Four of these join the drone's landing gear to its frame; 8,000 a year. Take the gear's top bar as datum: a level tube, 25 mm across, with a 4.5 mm cross hole through it, level and square to its axis.

The frame rail runs parallel to it. Its flat underside is 23 mm higher and 25 mm wide, with its centre 25.5 mm inboard. It has two M5 threads at ±12 mm along the bar. Below, a sheet hanger for the winch is screwed on at 22 mm under the bar's axis, with two M5 screws right under the axis, again at ±12 mm.

When the rail screws are out for service, a latch holds the gear up. Its claw is 3 mm thick and 34 mm wide. It comes from outboard, pulls upward at 19.9 mm above the axis, and reaches just past the axis.

A hard landing pushes up with 800 N on each; the loaded winch pulls down with 120 N. The bar must neither turn nor slide.

All the interfaces but the screw holes run along the bar, so one constant section can hold them. I saw 44 mm lengths from a 6061-T6 extrusion, then drill and tap them.

The section is a ring round the bar with a 25.3 mm bore, which leaves a glue gap, and walls of about 4 mm. A 6 mm flange reaches inboard under the rail. On landing the saddle tips about the rail's outer edge, and the screws pull 800 × 13 / 12.5 = 832 N. At the flange's root that makes 832 × 8.5 / 264 = 27 MPa, far below yield.

On the outboard side a 3.5 mm groove leaves a 3 mm lip, and the latch claw hooks under it. The groove costs nothing in an extrusion.

The underside has a flat about 14 mm wide, with two M5 threads for the hanger that have about 9 mm of metal. The bond keeps the bar from turning or sliding. An M4 screw crosses saddle and bar, threaded in the far wall, as a backup: if the bond fails, its play in the bar's 4.5 mm hole lets the bar slide 0.25 mm or turn about 1° either way, and no further.

The part in CadQuery (millimetres):

```python
"""Gear saddle."""

import cadquery as cq

CLEAR = {3: 3.4, 4: 4.5, 5: 5.5, 6: 6.6, 8: 8.4}
ARM_Z = 570
RAIL_Y = 174.5
RAIL_H = 50
RAIL_LOW = ARM_Z - RAIL_H / 2
GEAR_D = 25
GEAR_TOP = (256, 200, 522)
SADDLE_L = 44
SADDLE_LOW = 22
SADDLE_PITCH = 12

SADDLE_TOP, SADDLE_SCREW_Y = RAIL_LOW - GEAR_TOP[2], RAIL_Y - GEAR_TOP[1]

top = SADDLE_TOP
# y, z and corner radius
section = [
    (-36, top, 1), (-36, top - 6, 1), (-17, top - 6, 2), (-17, -12, 4),
    (-8, -SADDLE_LOW, 2), (8, -SADDLE_LOW, 2), (17, -12, 4), (17, 9, 5),
    (8, top - 6.5, 3), (-2, top - 6.5, 0.5), (-2, top - 3, 0.5),
    (3, top - 3, 0.5), (3, top, 0.5),
]

saddle = (
    cq.Workplane("YZ")
    .polyline([(y, z) for y, z, r in section])
    .close()
    .extrude(SADDLE_L / 2, both=True)
)
for y, z, r in section:
    saddle = saddle.edges("|X").edges(cq.selectors.NearestToPointSelector((0, y, z))).fillet(r)

# gear bore
saddle = saddle.cut(
    cq.Workplane("YZ").circle(GEAR_D / 2 + 0.15).extrude(SADDLE_L, both=True)
)

# rail screws, drilled down through the flange
screws = [(-SADDLE_PITCH, 0), (SADDLE_PITCH, 0)]
saddle = saddle.cut(
    cq.Workplane("XY", origin=(0, SADDLE_SCREW_Y, SADDLE_TOP))
    .pushPoints(screws)
    .circle(CLEAR[5] / 2)
    .extrude(-6)
)

# tapped holes from below
saddle = saddle.cut(
    cq.Workplane("XY", origin=(0, 0, -SADDLE_LOW))
    .pushPoints(screws)
    .circle(5 / 2)
    .extrude(11)
)

# cross screw: clearance on one side, tapped on the other
saddle = saddle.cut(
    cq.Workplane("XZ", origin=(0, 17, 0)).circle(CLEAR[4] / 2).extrude(6)
)
saddle = saddle.cut(
    cq.Workplane("XZ", origin=(0, -17, 0)).circle(4 / 2).extrude(-6)
)

result = saddle
```
